A small indoor robot rests its tail on a polished steel ball, 11 mm in diameter, and needs a holder for it; we build 200 robots a year. The holder sits on a flat plate with two 3.4 mm holes for M3 pan-head screws (heads 5.6 mm), 10 mm ahead of and behind the ball's centre. That centre lies 8 mm from the plate. The ball must roll in any direction, carry 1.2 N, stay in when the robot is lifted, and go in by hand before the holder is mounted. The robot runs tilted by 4 degrees and crosses 1.5 mm mat edges, which the holder must clear. It may also be knocked sideways with 30 N at the ball's height.

To keep the ball in without another part, I use two sprung jaws. PETG gives enough for that. The cup prints foot down and solid, in fine layers for a smooth seat.

The seat has 0.3 mm radial play, and the ball bears near its bottom, on either side of the slit between the jaws. Past the equator each jaw's lip reaches 0.3 mm inside the ball's radius. The lip fades out toward the slit, so the jaws need open by no more than that.

The 3.6 mm slit runs fore and aft, and its floor thins to 1.2 mm between the screw heads. Loose, the foot flexes there as the ball snaps in. Bolted flat, it keeps the jaws shut.

The cup is 11 mm high and the ball reaches 13.5 mm. With the tilt, about 2 mm stays clear of the floor, enough for the mat edge. The body is 17 mm across, 17.6 at the foot, with about 2.8 mm of wall at the equator. Two 2 mm ears take the screws, and scallops clear their heads. The sideways knock is still to be tested.

CAD program (build123d, mm):

```python
"""Caster cup. Two jaws on a foot with two ears. The foot gives under the slit as the ball snaps in; bolted down, it keeps the jaws shut."""

import math
from build123d import *

UP = (Align.CENTER, Align.CENTER, Align.MIN)
M3_CLEAR = 3.4
EAR_SPAN = 20
EAR_D = 7
EAR_T = 2
CUP_D, CUP_FOOT_D, CUP_H, CUP_SHOULDER = 17, 17.6, 11, 1.5
BALL_D, BALL_Z, BALL_PLAY = 11, 8, 0.3
BARB = 0.3  # how far each jaw's lip reaches inside the ball's radius
SLIT_W, SCALLOP_D = 3.6, 6.6
HINGE_L, HINGE_T = 14.4, 1.2  # the slit's floor between the screw heads

seat_r, mouth_r = BALL_D / 2 + BALL_PLAY, BALL_D / 2 - BARB
seat_z = BALL_Z + BALL_PLAY  # the ball bears on the bottom of its seat
lip_z = seat_z + math.sqrt(seat_r**2 - mouth_r**2)
with BuildPart() as cup:
    Cone(CUP_FOOT_D / 2, CUP_D / 2, CUP_H, align=UP)
    fillet(cup.edges().sort_by(Axis.Z)[-1], CUP_SHOULDER)
    with BuildSketch():
        SlotCenterToCenter(EAR_SPAN, EAR_D, rotation=90)
    extrude(amount=EAR_T)
    with BuildSketch(Plane.XZ):
        with BuildLine():
            RadiusArc((0, seat_z - seat_r), (mouth_r, lip_z), -seat_r)
            Polyline((mouth_r, lip_z), (mouth_r + CUP_H - lip_z, CUP_H), (0, CUP_H), (0, seat_z - seat_r))
        make_face()
    revolve(axis=Axis.Z, mode=Mode.SUBTRACT)
    # The lip fades out toward the slit, so that the jaws open by no more than the barb
    with BuildSketch(Plane.XY.offset(seat_z)):
        Ellipse(mouth_r - BALL_PLAY / 2, seat_r - BALL_PLAY / 2)
    extrude(amount=CUP_H, mode=Mode.SUBTRACT)
    with BuildSketch(Plane.XY.offset(EAR_T)):
        Rectangle(SLIT_W, EAR_SPAN)
        with GridLocations(0, EAR_SPAN, 1, 2):
            Circle(SCALLOP_D / 2)
    extrude(amount=CUP_H, mode=Mode.SUBTRACT)
    with Locations((0, 0, HINGE_T)):
        Box(SLIT_W, HINGE_L, EAR_T, align=UP, mode=Mode.SUBTRACT)
    with GridLocations(0, EAR_SPAN, 1, 2):
        Hole(M3_CLEAR / 2)

result = cup.part
```
